Users turn this cover by hand to aim the cable of a vacuum gauge, and it closes the electronics to IP40. Heights count from the outer lower edge of five catches on the housing, each 16° long and Ø72.7 on a Ø70.7 wall, undersides rising at 50°: the cover is held by them, still turns, comes off for repair, and resists 28 N from inside. It seats and drives a Ø71.5 chassis by sixteen rim slots, 1.3 mm wide at 20° steps, starting 30° from the socket, with floors 3.9 mm up. An 8P8C socket, 15.3 mm wide, latch down, faces out 34.2 mm from the axis between 20 and 33.8 mm up; a trimmer for screwdriver setting ends 43.4 mm up, 10.3 mm right of the socket's centre line and 3 mm forward of the axis. Two warning labels and a data label go on it; stay within Ø90 and 60 mm up. Make 3,000 a year.

I mould it in PC-ABS V0 with 2 mm walls. It is Ø79 at the rim and narrows by 2° a side, so it leaves the mould easily.

- **Snap:** a bead of Ø71.7 catches by 0.5 mm. Its holding face lies 40° to the draw and is rounded, so it strips off the core without slides and can be pulled off for repair. It leaves 0.5 mm to the housing, too little for a 1 mm wire.
- **Drive:** sixteen ribs, 0.9 mm wide at the tip, hold the chassis down. None sits at the window, so the cap fits one way only.
- **Socket:** one slide forms the window and the recess for the warning labels. A flat behind it comes within 0.8 mm of the socket.
- **Trimmer:** a Ø6 hole runs down a well that ends 0.6 mm above it, which guides the screwdriver and keeps wires out.

CAD program (FreeCAD, mm):

```python
"""End cap.

Heights count from its rim, 26.6 mm below the catches' edge that the brief counts from.
HOUSING_Z, CAP_Z, CHASSIS_Z and SUPPLY_Z count from the gauge's flange face. The socket faces -y.
"""

import math

import FreeCAD as App
import Part
from FreeCAD import Vector

WALL = 2
DRAFT = 0.6
SHUT_OFF = 3
HOUSING_Z = 19
HOUSING_H = 49.1
CATCH_D = 72.7
CATCH_H = 1.5
CATCH_ANGLE = 50
CAP_Z, CAP_D, CAP_H, CAP_DRAFT, CAP_ROUND = 40, 79, 75, 2, 6.5
WINDOW_W, WINDOW_Z, WINDOW_TOP, WINDOW_ROUND, LATCH_W, LATCH_Z = 16, 49.5, 60, 1.5, 6.6, 46
PANEL_W, PANEL_TOP_W, PANEL_Y = 41.2, 28.2, 30
LABEL_D = 51.5
LABEL_RECESS = 0.25
TRIM_AT, TRIM_HOLE_D = (10.3, -3), 6
WELL_D, WELL_DEPTH = 8, 4.4
SNAP_D, SNAP_LEAD, SNAP_ROUND = 71.7, 5, 0.6  # rounded and 40 degrees to the draw, so that it strips off the core
FACET_Y = 34.65  # a flat behind the window closes it on the socket to IP40
KEY_ANGLES = range(-60, 241, 20)  # none at the window, so that the cap fits one way only
KEY_R, KEY_W, KEY_DRAFT = 34.7, 0.9, 0.5
CHASSIS_Z = 68.5
SUPPLY_Z = 85
ORIGIN, Z_AXIS = Vector(0, 0, 0), Vector(0, 0, 1)


def lean(length, angle=DRAFT):
    return length * math.tan(math.radians(angle))


def cap_r(z):
    return CAP_D / 2 - lean(z, CAP_DRAFT)


def section(points, rounds=()):
    """A face through (x, z) points at y = 0; rounds lists (corner, radius)."""
    radii = dict(rounds)
    corners = [Vector(x, 0, z) for x, z in points]
    stops = []
    for i, corner in enumerate(corners):
        radius = radii.get(points[i])
        if radius is None:
            stops.append((corner, None, corner))
            continue
        back = (corners[i - 1] - corner).normalize()
        ahead = (corners[(i + 1) % len(corners)] - corner).normalize()
        half = back.getAngle(ahead) / 2
        reach = radius / math.tan(half)
        middle = corner + (back + ahead).normalize() * (radius / math.sin(half) - radius)
        stops.append((corner + back * reach, middle, corner + ahead * reach))
    edges = []
    for i, (start, middle, end) in enumerate(stops):
        edges.append(Part.makeLine(stops[i - 1][2], start))
        if middle is not None:
            edges.append(Part.Arc(start, middle, end).toShape())
    return Part.Face(Part.Wire(edges))


def frustum(near, far):
    """A solid with flat sides between two parallel outlines."""
    loops = [near, far]
    loops += [[near[i - 1], near[i], far[i], far[i - 1]] for i in range(len(near))]
    faces = [Part.Face(Part.makePolygon(loop + loop[:1])) for loop in loops]
    return Part.Solid(Part.Shell(faces))


def turned(*points, rounds=()):
    """A section of (radius, height) points revolved about z; rounds lists (corner, radius)."""
    return section(points, rounds).revolve(ORIGIN, Z_AXIS, 360)


def blade(inner, outer, width, depth, angle):
    """A spoke that hangs from z = 0 and narrows downward by its draft."""
    inset = lean(depth, angle)
    return frustum(spoke(inner, outer, width, 0),
                   spoke(inner + inset, outer - inset, width - 2 * inset, -depth))


def spoke(inner, outer, width, z):
    return [Vector(inner, -width / 2, z), Vector(outer, -width / 2, z),
            Vector(outer, width / 2, z), Vector(inner, width / 2, z)]


def cap_form(inset=0):
    corner = (cap_r(CAP_H) - inset, CAP_H)
    return turned((0, 0), (CAP_D / 2 - inset, 0), corner, (0, CAP_H), rounds=[(corner, CAP_ROUND)])


def cap_room():
    """The cap's inside, less the snap bead, the ribs that key and seat the chassis, the socket's flat and the screwdriver's well."""
    roof, rim = CAP_H - WALL, HOUSING_Z + HOUSING_H - CATCH_H - CAP_Z
    crest = rim - lean((CATCH_D - SNAP_D) / 2, CATCH_ANGLE)
    root = rim + lean(cap_r(rim) - WALL - CATCH_D / 2, CATCH_ANGLE)
    corner, key_l = (cap_r(roof) - WALL, roof), CAP_Z + CAP_H - CHASSIS_Z - WALL
    bead, spread = [(SNAP_D / 2, crest), (cap_r(root) - WALL, root)], lean(key_l, KEY_DRAFT)
    room = turned((0, 0), (CAP_D / 2 - WALL, 0), (cap_r(crest - SNAP_LEAD) - WALL, crest - SNAP_LEAD),
                  (SNAP_D / 2, crest - 0.5), *bead, corner, (0, roof),
                  rounds=[(corner, CAP_ROUND - WALL), *((edge, SNAP_ROUND) for edge in bead)])

    top = Vector(0, 0, CAP_H)
    key = blade(KEY_R - spread, CAP_D / 2, KEY_W + 2 * spread, key_l, KEY_DRAFT).translated(top)
    for angle in KEY_ANGLES:
        room = room.cut(key.rotated(ORIGIN, Z_AXIS, angle))

    facet = blade(FACET_Y, CAP_D / 2, PANEL_TOP_W, CAP_Z + CAP_H - SUPPLY_Z, DRAFT).translated(top)
    room = room.cut(facet.rotated(ORIGIN, Z_AXIS, -90))

    well = Part.makeCone(WELL_D / 2, WELL_D / 2 + lean(WELL_DEPTH, SHUT_OFF), WELL_DEPTH,
                         Vector(*TRIM_AT, CAP_H - WELL_DEPTH))
    return room.cut(well)


def panel_outline(y, spread=0):
    """The panel's outline at y, with each side moved out by spread."""
    slope = (PANEL_TOP_W - PANEL_W) / 2 / (WINDOW_TOP - LATCH_Z)
    side = spread * math.hypot(1, slope)
    low = PANEL_W / 2 - slope * spread + side
    high = PANEL_TOP_W / 2 + slope * spread + side
    return [Vector(-low, y, LATCH_Z - spread), Vector(low, y, LATCH_Z - spread),
            Vector(high, y, WINDOW_TOP + spread), Vector(-high, y, WINDOW_TOP + spread)]


def panel_prism():
    return frustum(panel_outline(-PANEL_Y),
                   panel_outline(-PANEL_Y - CAP_D / 2, lean(CAP_D / 2, SHUT_OFF)))


def cap_window():
    """The socket's window with its latch notch, in a shallow panel for the warning labels."""
    panel = panel_prism().cut(cap_form(LABEL_RECESS))
    w, n = WINDOW_W / 2, LATCH_W / 2
    notch = [(-n, WINDOW_Z), (-n, LATCH_Z), (n, LATCH_Z), (n, WINDOW_Z)]
    window = [(w, WINDOW_Z), (w, WINDOW_TOP), (-w, WINDOW_TOP), (-w, WINDOW_Z)]
    rounds = [(p, 0.5) for p in notch] + [(p, WINDOW_ROUND) for p in window]
    opening = section(notch + window, rounds).translated(Vector(0, -PANEL_Y, 0))
    return panel.fuse(opening.extrude(Vector(0, PANEL_Y - CAP_D / 2, 0))).removeSplitter()


def trim_hole():
    hole = Part.makeCone(TRIM_HOLE_D / 2 - lean(WELL_DEPTH, SHUT_OFF), TRIM_HOLE_D / 2, WELL_DEPTH,
                         Vector(*TRIM_AT, CAP_H - WELL_DEPTH))
    label = Part.makeCylinder(LABEL_D / 2 + 0.25, LABEL_RECESS, Vector(0, 0, CAP_H - LABEL_RECESS))
    return hole.fuse(label)


cap = cap_form()
cap = cap.cut(cap_room())
cap = cap.cut(cap_window())
cap = cap.cut(trim_hole())

result = cap.removeSplitter()
Part.show(result)
```
